Two of these hold the lower edges of a cassette's side walls 264 mm apart, which makes 6,000 a year. The walls stand on a flat machine table, and the bar must stay clear of it. The lowest frame, with a wafer on tape, lies 10 mm above the table and must not be touched. At each end, two M3 screws come through the wall, 8 mm apart and 4 mm above the table, and reach 7.2 mm into the bar. Frames wedged in the cassette push the walls apart with up to 70 N in all. Deionised water and isopropanol reach the bar, and it is dried at 80 °C.

The load hardly matters: 70 N on a 16 x 6 mm section is 0.7 MPa. The screws and the room above and below set the size. Centred on the screws at 4 mm, a 6 mm thick bar runs from 1 to 7 mm above the table. It cannot make the cassette rock, and it stays 3 mm below the lowest frame. An M3 thread leaves 1.5 mm of metal above and below it.

The 16 mm width leaves 2.5 mm outside each thread and 5 mm between the two. I take flat 6063 bar, sawn and milled to 264 mm, since that length sets the distance between the walls. The core holes are 10 mm deep and threaded for 8.5 mm, so a screw reaching 7.2 mm cannot bottom. Anodising protects the bar from the water.

The part in OpenSCAD (millimetres):

```openscad
// Bottom bar. The origin is its middle, 4 mm above the table; x runs from wall to wall and z up.

$fn = 96;

WIDTH = 288;
PLATE_T = 12;
SPAN = WIDTH - 2 * PLATE_T;
EDGE_R = 0.5;
SCREW_D = 3;
SCREW_CORE = 2.5;
THREAD_DEPTH = 8.5;
CORE_DEPTH = 10;
DRILL_POINT = 118;
BAR_W = 16;
BAR_T = 6;
BAR_SCREW_YS = [-4, 4];
eps = 0.01;

// What a drill takes out below z = 0, with its point.
module drilled(d, depth) {
    point = d / 2 / tan(DRILL_POINT / 2);
    rotate_extrude()
        polygon([[0, eps], [0, -depth - point], [d / 2, -depth], [d / 2, eps]]);
}

// The screws' places on both ends of a cross member.
module end_faces(ys, z) {
    for (s = [-1, 1], y = ys)
        translate([s * SPAN / 2, y, z])
            rotate([0, s * 90, 0])
                children();
}

module bar() {
    difference() {
        rotate([90, 0, 90])
            linear_extrude(SPAN, center = true)
                offset(r = EDGE_R)
                    square([BAR_W - 2 * EDGE_R, BAR_T - 2 * EDGE_R], center = true);
        end_faces(BAR_SCREW_YS, 0) {
            drilled(SCREW_CORE, CORE_DEPTH);
            translate([0, 0, -THREAD_DEPTH])
                cylinder(d = SCREW_D, h = THREAD_DEPTH + eps);
        }
    }
}

bar();
```
